I need the loose middle piece of a shaft coupling between a gearbox and a wheel axle, so that the two shafts may lie up to 0.3 mm out of line without loading each other.

Zero is the end face of the gearbox's steel sleeve. Two opposite dogs stand 6 mm out of that face, 5.9 mm wide, between radii of 9 and 11 mm. The axle ends in a ground tang at right angles to them, 5.96 mm thick and 12 mm across. It starts at 0.4 mm, and the axle's full round shoulder begins at 6.4 mm. All of this turns in a 28 mm bore.

The torque peaks at 14.8 N m, both ways, at 121 rpm. The space is closed and can be greased at assembly, then not reached again. 160 a year.

The disc slides on the tang one way and on the dogs the other, so it needs a slot and, square to it, two notches. It is 6 mm thick in the 6.4 mm between sleeve and shoulder, which leaves it free to slide. At 24 mm across it clears the bore by 2 mm.

The 14.5 mm slot gives the tang over half a millimetre of travel each way, even at its rounded corners. The notches stop 6.5 mm from the centre, short of the dogs, and leave 3.5 mm of steel beside the slot. Slot and notches are all 6 mm wide, so the play is only what tang and dogs leave.

At peak torque each dog presses with about 775 N on some 11 mm², or 70 MPa, and it rubs. The tang rubs too and presses harder, as its lever is shorter. Its flanks touch the slot over 5.3 mm of height and reach 5.2 mm from the centre, so the pressure rises to 3 × 14 800 / (2 × 5.3 × 5.2²), or about 155 MPa, at their ends. That is about a fifth of the yield point of tempered 42CrMo4, some 750 MPa. So I use 42CrMo4 bar that is already tempered, turned and then milled in one set-up, with no later hardening to distort the slots. It is blackened and runs in grease.

The part in FreeCAD (millimetres):

```python
"""Coupling disc. z = 0 is its face toward the sleeve, 0.2 mm off the sleeve's end face when the disc lies midway in its play; the tang's slot lies along x."""

import FreeCAD as App
import Part
from FreeCAD import Vector

EDGE = 0.5  # lead-in chamfers
DISC_D = 24
DISC_T = 6
DISC_SLOT_L = 14.5
DISC_NOTCH_Y = 6.5
DISC_CORNER = 1.5
TANG_W = 6


def rounded_box(length, width, y=0):
    """A cutter through the disc, centred on (0, y), with rounded upright edges."""
    box = Part.makeBox(length, width, DISC_T, Vector(-length / 2, y - width / 2, 0))
    upright = [e for e in box.Edges if e.BoundBox.ZLength > DISC_T / 2]
    return box.makeFillet(DISC_CORNER, upright)


disc = Part.makeCylinder(DISC_D / 2, DISC_T)
rims = [e for e in disc.Edges if isinstance(e.Curve, Part.Circle)]
disc = disc.makeChamfer(EDGE, rims)
# turn the seam to +y, where a notch removes it
disc.rotate(Vector(0, 0, 0), Vector(0, 0, 1), 90)

notch_y = DISC_NOTCH_Y + DISC_D / 2
disc = disc.cut(rounded_box(DISC_SLOT_L, TANG_W))
for y in (-notch_y, notch_y):
    disc = disc.cut(rounded_box(TANG_W, DISC_D, y))

result = disc
Part.show(result)
```
